A spring cylinder relieves the shoulder of a large robot by pulling on a pin in its arm. We need the end piece that joins the cylinder's rod to the bearing on that pin. Sizes count from the pin's axis and the bearing's mid-plane.

- Bearing: spherical roller, 45x85x28, its outer ring held by this part.
- Rod: 60 mm across, its end face 80 mm from the pin's axis, with a thread M27x2, 44 mm deep, and a mouth countersunk to 30 mm.
- The pin's fork has ears 24 mm to each side and a floor 60 mm from the axis.
- The pull varies between 16 and 31 kN with every arm movement, and must never work the joint loose.
- Open workshop air with weld spatter; 1,000 a year.

A pull that swings between 16 and 31 kN is a fatigue load, so the thread has to be preloaded well above it. The eye has its own M27x2 stem, 40 mm long, tightened against the rod's end with 400 Nm: 400 / (0.2 x 0.027) = 74 kN, 2.4 times the greatest pull.

Beside the shoulder the stem is relieved to 24 mm with radii of 3, so the thread does not end in a sharp corner. There the preload makes 74,000 / 452 = 164 MPa, which 42CrMo4 bears once quenched and tempered.

Eye and stem are one steel casting, made without cores and then milled, bored and threaded. The head has a radius of 56 mm, which clears the fork's floor by 4 and leaves about 13 mm round the bearing, or 43 MPa at full pull. Its flanks are milled to the bearing's 28 mm. The bore is ground last to 84.96 mm, to grip the ring.

CAD program (CadQuery, mm):

```python
"""Rod eye."""

import math
import cadquery as cq

DRAFT = 1.5
LEAD_IN = 0.8
BEARING_GRIP = 0.04  # interference of the bearings' seats and journals; half of it up to 50 mm
EYE_NECK = 80
EYE_THREAD = 27
EYE_STEM = 40
EYE_RELIEF = 8
RELIEF_D = 24
RELIEF_R = 3
EYE_BEARING_OUTSIDE = 85
EYE_BEARING_WIDTH = 28


def polar(radius, angle, centre=(0, 0)):
    return (centre[0] + radius * math.cos(math.radians(angle)), centre[1] + radius * math.sin(math.radians(angle)))


def rod_eye_casting():
    """A drafted plate, its outline a belt round the eye and two small corner circles."""
    half = EYE_BEARING_WIDTH / 2 + 2.5
    eye_r, corner_r, x, z = 56, 8, -76, 20
    leaves = math.degrees(math.atan2(z, x) - math.acos((eye_r - corner_r) / math.hypot(x, z)))
    middle = (leaves + 180) / 2
    return (
        cq.Workplane("XZ", origin=(0, half, 0))
        .moveTo(*polar(eye_r, -leaves))
        .threePointArc((eye_r, 0), polar(eye_r, leaves))
        .lineTo(*polar(corner_r, leaves, (x, z)))
        .threePointArc(polar(corner_r, middle, (x, z)), (x - corner_r, z))
        .lineTo(x - corner_r, -z)
        .threePointArc(polar(corner_r, -middle, (x, -z)), polar(corner_r, -leaves, (x, -z)))
        .close()
        .extrude(2 * half, taper=DRAFT)
    )


def threaded_stem():
    """The turned stem, with a round-cornered relief between the neck and the thread."""
    shoulder = RELIEF_D / 2 + RELIEF_R
    near, far = (-RELIEF_R, shoulder), (RELIEF_R - EYE_RELIEF, shoulder)
    rim = 180 + math.degrees(math.asin((shoulder - EYE_THREAD / 2) / RELIEF_R))
    return (
        cq.Workplane("XY", origin=(-EYE_NECK, 0, 0))
        .moveTo(0, 0)
        .lineTo(0, shoulder)
        .threePointArc(polar(RELIEF_R, 315, near), (-RELIEF_R, RELIEF_D / 2))
        .lineTo(RELIEF_R - EYE_RELIEF, RELIEF_D / 2)
        .threePointArc(polar(RELIEF_R, (rim + 270) / 2, far), polar(RELIEF_R, rim, far))
        .lineTo(1.5 - EYE_STEM, EYE_THREAD / 2)
        .lineTo(-EYE_STEM, RELIEF_D / 2)
        .lineTo(-EYE_STEM, 0)
        .close()
        .revolve(360, (0, 0), (1, 0))
    )


# The bearing's seat, with a lead-in at the -Y face
seat_r = (EYE_BEARING_OUTSIDE - BEARING_GRIP) / 2
face = EYE_BEARING_WIDTH / 2
seat = (
    cq.Workplane("XY")
    .polyline([
        (0, face + 1),
        (seat_r, face + 1),
        (seat_r, LEAD_IN - face),
        (seat_r + LEAD_IN, -face),
        (0, -face),
    ])
    .close()
    .revolve(360, (0, 0), (0, 1))
)

beyond_neck = cq.Workplane("XY", origin=(-EYE_NECK - 20, 0, 0)).box(20, 50, 100, centered=(False, True, True))

eye = (
    rod_eye_casting()
    .cut(beyond_neck)
    .union(threaded_stem())
    .intersect(cq.Workplane("XY").box(300, EYE_BEARING_WIDTH, 200))
    .cut(seat)
)

result = eye
```
